A robot's turning column carries a buffered pin, and this part on the fixed base must stop the pin after 171° of turn either way. Heights are from the base's foot and radii from the turning axis. The pin is 35 mm across its buffer, circles at 178 mm radius and hangs down to 245 mm from a socket at 300 mm. The part stands on a flat upright land 163 mm behind the axis, 136 mm wide and 196 to 243 mm high, of which a connector plate takes everything below 201 mm; the pin's middle position lies exactly opposite a line 7° to one side of the land's centre. In a crash the pin pushes sideways with about 40 kN while it bends, and 3,000 parts a year are needed.

Only a narrow tooth may reach into the pin's path; the rest must pass under it. The body is 124 mm wide and 202 to 238 mm high, 7 mm below the pin. The tooth rises to 262 mm, which gives 17 mm of overlap.

The tooth stands 178 × sin 7° = 21.7 mm off centre. It is 20 mm wide, so buffer and tooth meet about 9° from the opposite line, at 171° both ways.

The block is 25 mm thick. As the pin bends, it leans on the tooth's top edge, 24 mm above the root: 40,000 × 24/(25 × 20²/6) = 576 MPa. That calls for tempered 42CrMo4, which bears 650 MPa at this thickness before it yields, milled from flat bar, with 6 mm radii at the root.

Two M12 screws clamp it. Two 12 mm dowels, 96 mm apart, take the blow. The top edge is 43 mm above them, so with no help from friction each carries 27 kN, or 237 MPa in shear. Both are round, so their holes are reamed through block and base together.

CAD program (build123d, mm):

```python
"""Stop block."""

import math
from collections import namedtuple
from build123d import *

X, Y, Z = Vector(1, 0, 0), Vector(0, 1, 0), Vector(0, 0, 1)
Seat = namedtuple("Seat", "name at way d height cored fit sealed", defaults=[0, False, False])  # sealed: an O-ring slides into it
Spigot = namedtuple("Spigot", "name at way d height width")  # a ring of this width is cleared round it
DRILL_POINT = 140
Holes = namedtuple("Holes", "name points way d depth kind spot sink point", defaults=["drill", None, 0, DRILL_POINT])
FINE = {14: 1.5, 15: 1, 25: 1.5, 36: 1.5}
PITCH = {3: 0.5, 4: 0.7, 5: 0.8, 6: 1, 8: 1.25, 10: 1.5, 12: 1.75, 16: 2, **FINE}
CLEAR = {3: 3.4, 4: 4.5, 5: 5.5, 6: 6.6, 8: 9, 10: 11, 12: 13, 16: 18}
LEAD_IN, O_RING_LEAD_IN = (0.5, 0.5), (1.5 * math.tan(math.radians(30)), 1.5)  # width and depth of a seat's chamfer


def across(way):
    """The two directions in a face that looks along way."""
    return (Y, Z) if abs(way.X) > 0.5 else (X, Z) if abs(way.Y) > 0.5 else (X, Y)


def circle_of(centre, way, d, angles):
    u, v = across(way)
    return [Vector(centre) + (u * math.cos(math.radians(a)) + v * math.sin(math.radians(a))) * d / 2 for a in angles]


def box_corners(u0, u1, v0, v1, r=0):
    return [(u0, v0, r), (u1, v0, r), (u1, v1, r), (u0, v1, r)]


def mirrored(half, axis=0):
    """An outline from its half, mirrored in u (axis 0) or in v (axis 1)."""
    return half + [((-u, v, r), (u, -v, r))[axis] for u, v, r in half[::-1] if (u, v)[axis]]


BASE_BACK = 163
TURRET_Z = 300
STOP_BLOCK_Z, STOP_TOOTH, STOP_BLOCK_THICK = (202, 238, 262), 20, 25  # foot, shoulder and tip
J1_STOP = circle_of(Z * TURRET_Z, Z, 2 * 178, [-7])[0]  # the tooth of the base's block stands opposite
STOP_BLOCK = [(u - J1_STOP.Y * (abs(u) < STOP_TOOTH), v, r) for u, v, r in mirrored(
    [(62, STOP_BLOCK_Z[0], 4), (62, STOP_BLOCK_Z[1], 4), (STOP_TOOTH / 2, STOP_BLOCK_Z[1], 6), (STOP_TOOTH / 2, STOP_BLOCK_Z[2], 3)])]
BLOCK_SCREWS, BLOCK_DOWELS = ([Vector(side * u, BASE_BACK, 219) for side in (1, -1)] for u in (22, 48))
STOP_BLOCK_CUTS = [Holes("screw holes", BLOCK_SCREWS, -Y, CLEAR[12], STOP_BLOCK_THICK), Holes("dowel holes", BLOCK_DOWELS, -Y, 12, STOP_BLOCK_THICK, "ream")]


def at(point, way=Z, side=None):
    """The place of a piece whose own z points along way, and whose own x along side."""
    return Plane(Vector(point), side or across(way)[0], way).location


def corner_arcs(corners):
    """For each corner (u, v, radius) of an outline: where its arc starts, its middle and its end."""
    points, arcs = [Vector(c[0], c[1]) for c in corners], []
    for k, (p, corner) in enumerate(zip(points, corners)):
        back, on = (points[k - 1] - p).normalized(), (points[(k + 1) % len(points)] - p).normalized()
        half, r = math.radians(back.get_angle(on)) / 2, corner[2]
        arcs.append((p + back * r / math.tan(half), p + (back + on).normalized() * (r / math.sin(half) - r),
            p + on * r / math.tan(half)) if r else (p, None, p))
    return arcs


def outline(corners, way=Z, level=0):
    """A closed outline with round corners, square to way at that level."""
    u, v = across(way)
    arcs = [[p if p is None else u * p.X + v * p.Y + way * level for p in arc] for arc in corner_arcs(corners)]
    edges = []
    for (start, middle, end), following in zip(arcs, arcs[1:] + arcs[:1]):
        edges += [] if middle is None else [Edge.make_three_point_arc(start, middle, end)]
        edges.append(Edge.make_line(end, following[0]))
    return Wire(edges)


def prism(way, corners, start, end):
    return Solid.extrude(Face(outline(corners, way, start)), way * (end - start))


def spun(corners, centre=(0, 0, 0), way=Z):
    """A body of revolution from (radius, level, corner radius) points."""
    section = at(centre, way) * Rot(0, 0, 17) * Face(outline([(*c, 0)[:3] for c in corners], Y))
    return Solid.revolve(section, 360, Axis(Vector(centre), way))


def drilled_size(holes):
    """Diameter and full depth of the drill that goes before a tap or a reamer."""
    if holes.kind == "tap":
        return round(holes.d - PITCH[holes.d] + 0.01, 1), holes.depth + 4 * PITCH[holes.d]
    return (holes.d - 0.2, holes.depth + 2) if holes.kind == "ream" else (holes.d, holes.depth + 0.5)


def finished_depth(holes):
    return holes.depth + (2 * PITCH[holes.d] if holes.kind == "tap" else 1.4)


def removed(cut):
    """The metal that a machined feature takes away."""
    if isinstance(cut, Seat):
        r, (wide, deep) = cut.d / 2, O_RING_LEAD_IN if cut.sealed else LEAD_IN
        mouth = [(r, cut.height - deep), (r + wide, cut.height)] if cut.fit else [(r, cut.height)]
        return [spun([(0, 0), (r, 0), *mouth, (0, cut.height)], cut.at, cut.way)]
    if isinstance(cut, Spigot):
        return [spun(box_corners(cut.d / 2, cut.d / 2 + cut.width, 0, cut.height + 0.5), cut.at, cut.way)]
    if isinstance(cut, Holes):
        (d, depth), r = drilled_size(cut), cut.d / 2
        wall = [(0, -depth - d / 2 / math.tan(math.radians(cut.point / 2))), (d / 2, -depth)]
        wall += [(d / 2, -finished_depth(cut)), (r, -finished_depth(cut))] if d < cut.d else []
        wall += [(r, r - cut.sink / 2), (cut.sink / 2, 0)] if cut.sink else [(r, 0)]
        top = [(cut.spot[0] / 2, 0), (cut.spot[0] / 2, cut.spot[1]), (0, cut.spot[1])] if cut.spot else [(0, 0)]
        return [spun((wall if cut.depth else [(0, 0)]) + top, p, cut.way) for p in cut.points]
    (w, h), corner = cut.size, getattr(cut, "corner", 0)
    return [at(cut.at, cut.way) * prism(Z, box_corners(-w / 2, w / 2, -h / 2, h / 2, corner), 0, cut.height + 0.5)]


STOP_BLOCK_BLANK = (Y, STOP_BLOCK, BASE_BACK, BASE_BACK + STOP_BLOCK_THICK)


def plate(way, corners, start, end):
    with BuildPart() as blank:
        extrude(Face(outline(corners, way, start)), end - start, dir=way)
    return blank.part


blank = plate(*STOP_BLOCK_BLANK)
cuts = STOP_BLOCK_CUTS

with BuildPart() as piece:
    add(blank)
    for cut in cuts:
        add(removed(cut), mode=Mode.SUBTRACT)

result = piece.part
```
